- Carries the fixed pivot of a door stay, under the roof of a control box made of 2 mm steel sheet.
- The pivot is a shouldered nut with a head of 16 mm diameter; an M5 x 25 screw from above the roof draws its 8 mm shoulder up against this piece.
- The nut's seat lies 16 mm below the roof's inner face.
- When someone leans on the open door, the stay pulls sideways on the pivot with up to 900 N, about 18 mm below the roof.
- A sheet ledge inside the box comes within 20 mm of the pivot's axis.
- One in each box, 50 boxes a year; coated with the box.

The thin roof is the weak member here. The stay's pull tips the pivot with 900 N x 18 mm = 16 N m, and 2 mm sheet could bend round a slim post.

So the boss is wide: 36 mm diameter, welded to the roof all round. The moment then loads the weld with 16,200 / (π x 18²) = 16 N/mm. At the 16 mm diameter of the nut's head it would be five times that. The ledge allows no more than a 20 mm radius, and 18 mm keeps 2 mm clear of it.

Its length is the 16 mm from roof to seat. The 5.5 mm bore just passes the M5 screw, and the thread stays in the nut, which can be replaced.

It is S235 bar, drilled and parted off in one chucking, and it welds well to the sheet.

CAD program (CadQuery, mm):

```python
"""Stay boss."""

import cadquery as cq

SHEET = 2
DOOR_TALL = 250
BOX_TALL = 266
POST_COLLAR = 8
STAY_V = DOOR_TALL / 2 - SHEET - POST_COLLAR
STAY_BOSS_D = 36
STAY_BOSS_L = BOX_TALL / 2 - SHEET - STAY_V
RUNNER_HOLE = 5.5
outer = STAY_BOSS_D
bore = RUNNER_HOLE
length = STAY_BOSS_L

result = cq.Workplane("XY").circle(outer / 2).circle(bore / 2).extrude(length)
```
